We need the lower band of a floor robot's front bumper, which also guides the bumper on the chassis. Coordinates are from the robot's centre on the floor, front toward −y.

The bumper shell ends at z 29 with an outer radius of 175. It has six pilot holes of 1.75 mm on radius 170.4, at 18°, 50° and 85° either side of the front. The chassis offers three pegs of 5.8 mm at (0, −157) and (±160, −2). Each has a shoulder at z 26.45 and a 12 mm washer at z 29.3. The deck's top is at z 26. Its front edge is an arc of 167 about (0, 4), with a 9 mm notch for the head of each screw at 85°. At the band's height the fixed rear shell starts at y 12.

The bumper must move 4 mm back, or 2 mm back and 2 mm to either side, and return centred under 3.5 to 4.3 N. It stops a 3.7 kg robot at 0.3 m/s, 0.17 J. Stay clear of 20 mm thresholds. Yearly need: 200,000.

Guiding and centring can both come from the shape of three slots. Each is a diamond with rounded corners and 45° sides: a straight push runs the peg along its length, and a side blow slides it 2 mm across while the bumper gives way 2 mm. The return springs bring each peg back into the diamond's rear corner, which centres the bumper.

The slots lie in tabs 2.5 mm thick, which leaves 0.35 mm of play between shoulder and washer. About 2.5 mm of plastic remains beside each slot to take a blow.

The visible band runs from z 22 to 29, above the threshold, with a rounded lower edge. Its inner edge has a radius of 167.6, so 0.6 mm remains to the deck's edge at full stroke straight back. A side blow carries it about 1.4 mm over the deck, whose top lies 0.5 mm below it. It ends at y 7, still clear of the rear shell after 4 mm of travel.

ABS suits an unpainted visible part and moulds in two halves that part at the band's widest line.

The model, in build123d:

```python
"""Bumper strip. The band along the bumper's foot. Its tabs have diamond slots, which centre it in front and let it give way backward and to either side."""

import itertools
import math
from build123d import *

DRAFT = 0.6
SMALL_CLEAR = 2.4
SIDES = (1, -1)  # left, right
RADIUS = 175
STRIP_Z = 22
BUMPER_Z = 29
BUMPER_END_Y = 7
BUMPER_TRAVEL = 4
DECK_FRONT_R = 167
STRIP_SCREW_R, STRIP_SCREW_ANGLES = 170.4, [-90 + s * a for a in (18, 50, 85) for s in SIDES]
STRIP_PLATE_Z = 26.5
GUIDE_POSTS = [(0, -157), (160, -2), (-160, -2)]
GUIDE_D = 5.8
BUMPER_SWAY = 2


def polar(r, angle, about=(0, 0)):
    return about[0] + r * math.cos(math.radians(angle)), about[1] + r * math.sin(math.radians(angle))


def grown(box, by, side=1):
    x0, x1, y0, y1 = box
    return (*sorted((side * (x0 - by), side * (x1 + by))), y0 - by, y1 + by)


def discs(points, d):
    return [Face(Wire.make_circle(d / 2)).moved(Location(p)) for p in points]


def shape(points, r=0):
    """A polygon, its corners rounded."""
    face = Face(Wire.make_polygon(points))
    face = face if face.normal_at().Z > 0 else Face(Wire.make_polygon(points[::-1]))
    return [face.fillet_2d(r, face.vertices()) if r else face]


def oblong(x0, x1, y0, y1, r=0):
    return shape([(x0, y0), (x1, y0), (x1, y1), (x0, y1)], r)


def path(*steps):
    """A closed outline: a point is reached by a line, a pair of points by an arc through the first."""
    edges, at = [], steps[0]
    for step in (*steps[1:], steps[0]):
        curved = isinstance(step[0], tuple)
        end = step[1] if curved else step
        if math.dist(at, end) > 1e-6:
            edges.append(Edge.make_three_point_arc(at, step[0], end) if curved else Edge.make_line(at, end))
        at = end
    face = Face(Wire(edges))
    return [face if face.normal_at().Z > 0 else -face]


def hull(circles, by=0):
    """The outline that a belt would take round circles (centre, radius)."""
    reach = lambda circle, a: circle[0][0] * math.cos(a) + circle[0][1] * math.sin(a) + circle[1]
    runs = []
    for one, two in itertools.permutations(circles, 2):
        (p, r), (q, s) = one, two
        if math.dist(p, q) > abs(r - s):
            a = math.atan2(q[1] - p[1], q[0] - p[0]) - math.acos((r - s) / math.dist(p, q))
            if all(reach(circle, a) < reach(one, a) + 1e-6 for circle in circles):
                runs.append((math.degrees(a) % 360, one, two))
    runs.sort()
    steps = [polar(runs[0][1][1] + by, runs[0][0], runs[0][1][0])]
    for (a, _, (q, s)), (b, _, _) in zip(runs, runs[1:] + runs[:1]):
        steps += [polar(s + by, a, q), (polar(s + by, a + (b - a) % 360 / 2, q), polar(s + by, b, q))]
    return path(*steps)


def drawn(sketch, z0, z1, draft=DRAFT, on=Plane.XY):
    """The sketch extruded from z0 to z1, narrowing toward z1 by the draft."""
    solids = [Solid.extrude(face, (0, 0, z1 - z0)) for face in sketch]
    if draft:
        neutral = Plane((0, 0, 0), z_dir=(0, 0, z1 - z0))
        solids = [s.draft([f for f in s.faces() if abs(f.normal_at().Z) < 0.5], neutral, draft) for s in solids]
    return [s.moved(on.location * Location((0, 0, z0))) for s in solids]


def spun(profile, start=0, sweep=360, at=(0, 0)):
    """The profile (radius, z) revolved about z."""
    return [Solid.revolve(f.moved(Plane.XZ.location), sweep, Axis.Z).moved(Location((*at, 0), start)) for f in profile]


def pad(sketch, z0, z1, draft=DRAFT, on=Plane.XY):
    add(drawn(sketch, z0, z1, draft, on))


def pocket(sketch, z0, z1, draft=DRAFT, on=Plane.XY):
    add(drawn(sketch, z0, z1, draft, on), mode=Mode.SUBTRACT)


def prism(sketch, z0, z1, on=Plane.XY):
    pad(sketch, z0, z1, 0, on)


def pierce(sketch, z0, z1, on=Plane.XY):
    pocket(sketch, z0, z1, 0, on)


def turn(profile, mode=Mode.ADD, **where):
    add(spun(profile, **where), mode=mode)


(front_x, front_y), (flank_x, flank_y), _ = GUIDE_POSTS
reach = GUIDE_D / 2 + BUMPER_SWAY + 2.6
with BuildPart() as strip:
    turn(path((DECK_FRONT_R + 0.6, STRIP_PLATE_Z), (RADIUS - 2.4, STRIP_PLATE_Z), (RADIUS - 2.3, STRIP_Z), (RADIUS - 1.4, STRIP_Z),
              ((RADIUS - 0.4, STRIP_Z + 1.1), (RADIUS - 0.1, STRIP_Z + 3)), (RADIUS, BUMPER_Z - 0.6), (RADIUS - 0.6, BUMPER_Z), (DECK_FRONT_R + 0.6, BUMPER_Z)), start=90)
    pierce(oblong(-200, 200, BUMPER_END_Y, 200), 0, 100)
    tabs = shape([(front_x - 15, -169), (front_x + 15, -169), (front_x + reach, front_y + 5.7), (front_x - reach, front_y + 5.7)], 2)
    tabs += [f for s in SIDES for f in oblong(*grown((flank_x - reach, 170, flank_y - BUMPER_TRAVEL - 5.7, flank_y + 5.7), 0, s), 2)]
    prism(tabs, STRIP_PLATE_Z, BUMPER_Z)
    fillet(strip.edges().filter_by(Axis.Z).filter_by(lambda edge: abs(math.hypot(edge.center().X, edge.center().Y) - DECK_FRONT_R - 0.6) < 0.01 and edge.center().Y < 0), 4)
    for x, y in GUIDE_POSTS:
        ways = [(x, y - BUMPER_TRAVEL + 0.15), (x, y - 0.15)] + [(x + s * (BUMPER_SWAY - 0.15), y - BUMPER_TRAVEL / 2) for s in SIDES]
        pierce(hull([(way, GUIDE_D / 2 + 0.2) for way in ways]), STRIP_PLATE_Z, BUMPER_Z)
    pierce(discs([polar(STRIP_SCREW_R, a) for a in STRIP_SCREW_ANGLES], SMALL_CLEAR), STRIP_PLATE_Z, BUMPER_Z)

result = strip.part
```
